- Fixes a small flat gearmotor to the floor of a sealed drum, where it turns a lead screw. The far side of the floor is out of reach.
- Datum: motor axis.
- Motor: 26 mm diameter, with a pilot 5.94 mm across and 1.5 mm high, and two M2 threads 3.6 mm deep at ±10 mm. Its shaft stands 10 mm out of the mounting face.
- Lead screw: its D-shaped bore starts level with the floor and is 7.5 mm deep. At least 6 mm of shaft must engage without touching bottom.
- Floor: two M3 threads at ±16.5 mm, at right angles to the motor's, 5.8 mm deep.
- Torque up to 0.4 N m; no thrust.
- Four motors stand round the drum's axis, 26 mm from it, each in its own quarter.
- Dry inside. 40 a year.

The motor's threads face the floor, where no screwdriver reaches. An adapter solves this: it is screwed to the motor first, then to the floor through two ears beside the motor.

It is laser cut from 3 mm 6061 plate, with the holes drilled in a jig, then anodised. The thickness follows from the shaft: 10 − 3 leaves 7 mm in the lead screw, 0.5 mm short of the bottom. It also sinks the M2 heads flush, so the flange lies flat, and an M2 x 6 screw gets 3 mm of thread.

The body is a 26 mm disc like the motor. The ears are 8 mm wide, with 3.4 mm holes, and stay inside the motor's quarter. They carry little: 0.4 N m over 33 mm is 12 N each. A 6 mm hole centres the motor on its pilot.

CAD program (build123d, mm):

```python
"""Motor flange."""

import math
from build123d import *

CLEARANCES = {2: 2.4, 3: 3.4, 4: 4.5, 5: 5.5}
SENSOR_MOTOR_D = 26
SENSOR_MOTOR_EARS = 16.5
MOTOR_FLANGE_T = 3
SENSOR_MOTOR_SCREWS = [(0, -10), (0, 10)]


def facing(point, normal):
    """A place on a face; its z points out of the metal."""
    return Plane(origin=point, z_dir=normal).location


def on_face(points, z, side=1):
    return [facing((x, y, z), (0, 0, side)) for x, y in points]


def chamfered(points):
    """An outline in which a third number breaks that corner."""
    corners = []
    for before, point, after in zip(points[-1:] + points[:-1], points, points[1:] + points[:1]):
        if len(point) == 2:
            corners.append(point)
            continue
        for other in (before, after):
            share = point[2] / math.dist(point[:2], other[:2])
            corners.append(tuple(p + (o - p) * share for p, o in zip(point[:2], other[:2])))
    return corners


def section(points):
    """The half section (radius, z) of a round piece."""
    return Face(Wire.make_polygon([(r, 0, z) for r, z in chamfered(points)]))


def sink(places, points):
    tool = Solid.revolve(section([(0, 0), *points]), 360, Axis.Z)
    add([tool.moved(place) for place in places], mode=Mode.SUBTRACT)


def bore(places, *steps, lead=0):
    """A hole in steps of (diameter, depth), with a lead-in at its mouth."""
    radius, depth = steps[0][0] / 2, 0
    points = [(radius + lead, 0), (radius, -lead)] if lead else [(radius, 0)]
    for k, (diameter, depth_to) in enumerate(steps):
        points += [(diameter / 2, -depth)] * (k > 0) + [(diameter / 2, -depth_to)]
        depth = depth_to
    sink(places, [*points, (0, -depth)])


def countersunk(places, size, depth, sunk=0):
    """For an ISO 10642 head."""
    head, hole = 1.12 * size + sunk, CLEARANCES[size] / 2
    sink(places, [(head, 0), (hole, hole - head), (hole, -depth), (0, -depth)])


FLANGE_EARS = [(-SENSOR_MOTOR_EARS, 0), (SENSOR_MOTOR_EARS, 0)]

with BuildPart() as flange:
    with BuildSketch():
        Circle(SENSOR_MOTOR_D / 2)
        SlotCenterToCenter(2 * SENSOR_MOTOR_EARS, 8)
    extrude(amount=MOTOR_FLANGE_T)
    bore(on_face([(0, 0)], MOTOR_FLANGE_T), (6, MOTOR_FLANGE_T))
    bore(on_face(FLANGE_EARS, MOTOR_FLANGE_T), (3.4, MOTOR_FLANGE_T))
    countersunk(on_face(SENSOR_MOTOR_SCREWS, MOTOR_FLANGE_T), 2, MOTOR_FLANGE_T)

result = flange.part
```
